This lever turns an aircraft's aileron. Take the hinge axis as datum, with y aft along the aileron's middle plane and z up, square to it, in mm.

A 4 mm axle runs along the axis. The servo's shaft is parallel to it, 60 away (59.7 ahead and 5.8 lower), and its arm is 18 long and points down. The pushrod is 2.5 mm wire, 60 between its bent ends, and runs 4.2 beside the lever's face. Aileron and arm must turn by equal angles, ±20°.

The lever is glued to the flat side of a polycarbonate rib inside the aileron. The skins lie at z ±7.3 at y 3 and ±5.9 at y 17. The lower one has a slot 1.9 wide from y 2.5 to 17.5.

The servo can give 0.5 N m at its peak. Two per aircraft, 120 a year, for dry outdoor use.

Equal angles need a parallelogram, so the pushrod's hole lies 18 straight below the axis. The root cannot sit there, because the axle is in the way. It therefore starts at y 3, 1 mm behind the axle, and runs to y 17 through the slot, and the lever slants forward to its eye.

At peak the rod pulls 0.5 / 0.018 = 28 N. Running about 5 mm beside the plate's middle, it twists the lever with 0.14 N m. Just above the eye, where the lever is about 7 wide and 1.5 thick, that is some 30 MPa of shear, which polycarbonate bears. The same material as the rib makes the glued joint simple.

The tab rises to z 4.4, 1.5 below the upper skin at its rear end, for a long glued face. The outline is milled from 1.5 sheet, since polycarbonate chars under a laser. The hole is reamed to 2.53, since play here becomes play in the aileron.

CAD program (CadQuery, mm):

```python
"""Aileron horn, drawn flat: x here is the brief's y, and y its z. The hinge axis is the z axis, and the plate's middle lies at z 0."""

import math
import cadquery as cq

GLUE = 0.1  # bond line
REAMED = 0.03  # a reamed hole is so much wider than the pin that turns in it
SKIN = 0.3
STRIP_T = 0.5
PLATE = 1.5  # ribs, webs and horns
ARM = 18
ROD_D = 2.5
ROOT_CHORD, TIP_CHORD = 305, 220
PANEL_L = 484
HINGE_AT = 0.73  # of the chord
WING_FOIL = ((100, -3, 0), (13, -3, 220), (1.8, -1.9, 9), (-0.8, 0.3, 3), (3, 3.2, 22), (10, 5.6, 95), (23, 7.2, 240), (42, 7, 400), (60, 5.1, 380), (100, -2.6, 0))
UNDERSIDE = WING_FOIL[0][1] / 100  # of the chord
AILERON_RIBS = (13, 200, 207, 474)
AILERON_NOSE = 5.5
AILERON_WEDGE = 5.5
HORN_AT = AILERON_RIBS[1] - PLATE - GLUE / 2
HORN_TAB = (3, 17)  # behind the axis


def tan(degrees):
    return math.tan(math.radians(degrees))


def between(pair, share):
    return pair[0] + (pair[1] - pair[0]) * share


def chord_at(x):
    return between((ROOT_CHORD, TIP_CHORD), x / PANEL_L)


def hinge_y(x):
    return HINGE_AT * chord_at(x)


def hinge_point(x):
    """Midway between the two skins."""
    (y0, z0, _), (y1, z1, _) = WING_FOIL[-2:]
    top = between((z0, z1), (100 * HINGE_AT - y0) / (y1 - y0)) / 100
    return cq.Vector(x, hinge_y(x), chord_at(x) * (top + UNDERSIDE) / 2)


HINGE_WAY = (hinge_point(PANEL_L) - hinge_point(0)).normalized()
TRAILING = [cq.Vector(x, chord_at(x), chord_at(x) * (WING_FOIL[0][1] + WING_FOIL[-1][1]) / 200) for x in (0, PANEL_L)]
AILERON = cq.Plane(hinge_point(0), HINGE_WAY, HINGE_WAY.cross(TRAILING[0] - hinge_point(0)))  # x along the hinge, y to the trailing edge


def depth_at(corners, y):
    """Underside and top of a section."""
    heights = sorted(between((a[1], b[1]), (y - a[0]) / (b[0] - a[0])) for a, b in zip(corners, corners[1:]) if min(a[0], b[0]) <= y < max(a[0], b[0]))
    return heights[0], heights[-1]


def aileron_corners(along):
    a, b = (AILERON.toLocalCoords(end) for end in TRAILING)
    chord, edge = between((a.y, b.y), (along - a.x) / (b.x - a.x)), SKIN + (STRIP_T + GLUE) / 2
    half = edge + (chord + AILERON_NOSE) * tan(AILERON_WEDGE)
    return [(chord, -edge, 0), (-AILERON_NOSE, -half, AILERON_NOSE), (-AILERON_NOSE, half, AILERON_NOSE), (chord, edge, 0)]


corners = aileron_corners(HORN_AT)
low, high = depth_at(corners, HORN_TAB[1])
skin_at = depth_at(corners, HORN_TAB[0])[0] - 0.5
outline = [(HORN_TAB[0], high - 1.5), (HORN_TAB[0], skin_at), (-2.5, 2.4 - ARM), (2, -2.8 - ARM), (HORN_TAB[1], low - 0.5), (HORN_TAB[1], high - 1.5)]

result = (
    cq.Workplane("XY")
    .polyline(outline)
    .close()
    .extrude(PLATE / 2, both=True)
    .moveTo(0, -ARM)
    .circle(3.5)
    .extrude(PLATE / 2, both=True)
    .moveTo(0, -ARM)
    .circle((ROD_D + REAMED) / 2)
    .extrude(PLATE, both=True, combine="cut")
)
```
